The frame of a carton clamp has two long side beams of 40 × 80 aluminium profile, slot 8, standing upright with their centre lines 510 apart. At each end a cross member has to tie them together.

The side beams are drilled with 9 mm holes at 20 above and 20 below mid-height. On its inner side the member carries two rubber buffers with M8 studs, 222 either side of the middle and 20 below mid-height. They stop the jaw as it opens, and together take at most 1.2 kN. A hose clip with an M5 screw hangs underneath, and its place will be adjusted on assembly. Dry hall, some dust. We need 600 a year.

The gap between the side beams is 510 - 40 = 470, and that is the length. I use the same 40 × 80 profile. It sits flush with its neighbours, and its slots lie exactly where the buffers and the clip go, so slot nuts hold them without any drilling and the clip can be shifted.

The profile's two round ports lie 20 above and below the middle, in line with the holes in the side beams. They are 6.8 wide, the core size for M8, so each end only needs tapping, 24 deep. Two screws at each end also keep the member from twisting.

The buffers push just 13 mm from the joints, so bending hardly matters.

Work per piece is two saw cuts, four threads and a brush over the cut edges. The anodised skin needs no paint.

The model, in FreeCAD:

```python
"""End beam."""

import FreeCAD as App
import Part
from FreeCAD import Vector

PROFILE_W = 40
PROFILE_H = 80
LONG_BEAM_X = 255

SLOT, LIP, SLOT_DEEP, PROFILE_CORE = 8.2, 4.5, 12.2, 6.8  # 40 x 80 profile, slot 8
END_BEAM = 2 * LONG_BEAM_X - PROFILE_W
CELLS = (-PROFILE_H / 4, PROFILE_H / 4)
THREAD_D, THREAD_DEEP = 8, 24  # M8 in the profile's cores, at both ends


def profile_corners():
    """The extrusion's outline and its middle hollow."""
    w, h, c = PROFILE_W / 2, PROFILE_H / 2, PROFILE_H / 4
    groove = [(-SLOT / 2, 0), (-SLOT / 2, LIP), (-10, LIP), (-10, 6.5), (-4.3, SLOT_DEEP), (4.3, SLOT_DEEP), (10, 6.5), (10, LIP), (SLOT / 2, LIP), (SLOT / 2, 0)]
    half = [(w - 1.5, -h), (w, 1.5 - h), *[(w - deep, z + along) for z in (-c, c) for along, deep in groove], (w, h - 1.5), (w - 1.5, h), *[(-along, h - deep) for along, deep in groove]]
    hollow = [(17, -7), (17, 7), (12.5, 7), (5.5, 13.5), (-5.5, 13.5), (-12.5, 7)]
    return [side + [(-y, -z) for y, z in side] for side in (half, hollow)]


def bar(corners):
    """The profile (y, z) extruded over the beam's length."""
    points = [Vector(-END_BEAM / 2, y, z) for y, z in corners]
    return Part.Face(Part.makePolygon(points + points[:1])).extrude(Vector(END_BEAM, 0, 0))


rim, hollow = profile_corners()
piece = bar(rim).cut(bar(hollow))
for z in CELLS:
    piece = piece.cut(Part.makeCylinder(PROFILE_CORE / 2, END_BEAM, Vector(-END_BEAM / 2, 0, z), Vector(1, 0, 0)))
    for s in (-1, 1):
        piece = piece.cut(Part.makeCylinder(THREAD_D / 2, THREAD_DEEP, Vector(s * END_BEAM / 2, 0, z), Vector(-s, 0, 0)))

result = piece
Part.show(result)
```
